- Clamps a thrust disc onto the foot of a pump shaft and serves as the target for two inductive sensors.
- Datum: the disc's flat underside, bore 14 mm. The shaft's M12 × 1 thread stands 12 mm out below it.
- A magnet of 31 mm bore surrounds the nut; the shaft may move 0.15 mm sideways.
- The height sensor, 8 mm across, looks up on the axis; its tip is 20.6 mm below the datum and it reads over 2 mm. The shaft moves 0.2 mm up or down.
- The speed sensor, 5 mm across, looks up 12 mm off the axis, its tip at the same height. It needs pulses from each turn.
- 27,000 rpm, clockwise from above. The nut must come off at overhaul.
- Yearly need: 500.

Both sensors look up from below, so the nut gets a closed lower end. It is turned from 42CrMo4 bar, a magnetic steel that inductive sensors read well, and nickel plated.

At 19.6 mm high it ends 1 mm from both sensor tips, in the middle of the height sensor's range. The M12 × 1 thread is 13.5 mm long for 12 mm of shaft, so the nut seats on the disc and never on the shaft's end.

Two flats, 19 mm apart and 8 mm high, do two jobs. They take a spanner, and they cut away the metal over the speed sensor twice a turn: its 12 mm radius lies midway between the flat at 9.5 and the rim at 14.5 mm.

The 29 mm outside leaves 1 mm to the magnet. A right-hand thread tightens as the shaft runs up, so the nut is only torqued, with no adhesive to break at overhaul.

The part in build123d (millimetres):

```python
"""Shaft nut. Its closed end faces the axial pickup; its two flats pass the speed pickup.

z points up, from a zero 69.6 mm below the disc's underside, which is at DISC_Z."""

from math import radians, tan
from build123d import *

MAGNET_GAP = 0.4
UPPER_POLE_Z = 78
DISC_T = 8
DISC_Z = UPPER_POLE_Z - MAGNET_GAP - DISC_T
NUT_Z, NUT_R, NUT_FLATS, NUT_FLAT_H = 50, 14.5, 19, 8
NUT_THREAD = (12, 1, DISC_Z - 12, DISC_Z + 0.5)
DOWN = (0, 0, -1)
ON_PLANE = (Align.CENTER, Align.CENTER, Align.MIN)


def plain(places, along, d, depth, **more):
    return dict(holes=places, along=along, d=d, depth=depth, **more)


def tapped(places, along, size, length, depth=None, pitch=None, **more):
    pitch = pitch or {3: 0.5, 4: 0.7, 5: 0.8, 6: 1, 8: 1.25, 10: 1.5, 12: 1.75}[size]
    return plain(places, along, round(size - pitch, 1), depth or length + 3 * pitch,
                 tap=size, tap_depth=length, pitch=pitch, **more)


def section(points):
    """Half section about z. A point is (r, z), (r, z, chamfer) or (r, z, 0, radius)."""
    with BuildSketch() as sketch:
        Polygon(*[p[:2] for p in points], align=None)
        for r, z, *size in points:
            if any(size):
                corner = sketch.vertices().sort_by_distance((r, z))[0]
                (chamfer if size[0] else fillet)(corner, size[-1])
    return Plane.XZ * sketch.sketch


def drill(*patterns):
    """Cuts hole patterns into the part being built; threads stand at their major diameter."""
    for h in patterns:
        r, depth = h["d"] / 2, h["depth"]
        mouth, start = h.get("tap", h["d"]) / 2, h.get("counterbore", (0, 0))
        shape = [(0, 0), (start[0] / 2, 0), (start[0] / 2, start[1])] if start[0] else [(0, 0)]
        shape += [(mouth, start[1])]
        if h.get("tap_depth", depth) < depth:
            shape += [(mouth, h["tap_depth"]), (r, h["tap_depth"]), (r, depth)]
        else:
            shape += [(mouth, depth)]
        hole = revolve(section(shape + [(0, depth + r / tan(radians(59)))]), Axis.Z, mode=Mode.PRIVATE)
        with Locations(*[Plane(p, z_dir=h["along"]) for p in h["holes"]]):
            add(hole, mode=Mode.SUBTRACT)


def cut_flats(across, z, height, count=2):
    with Locations((0, 0, z)), PolarLocations(across / 2 + 10, count):
        Box(20, 60, height, align=ON_PLANE, mode=Mode.SUBTRACT)


SHAFT_NUT = [(0, NUT_Z), (NUT_R, NUT_Z, 0.3), (NUT_R, DISC_Z, 0.3), (0, DISC_Z)]
NUT_TAP = tapped([(0, 0, DISC_Z)], DOWN, NUT_THREAD[0], 13.5, 15.1, pitch=NUT_THREAD[1])

with BuildPart() as nut:
    revolve(section(SHAFT_NUT), Axis.Z)
    cut_flats(NUT_FLATS, NUT_Z, NUT_FLAT_H)
    drill(NUT_TAP)

result = nut.part
```
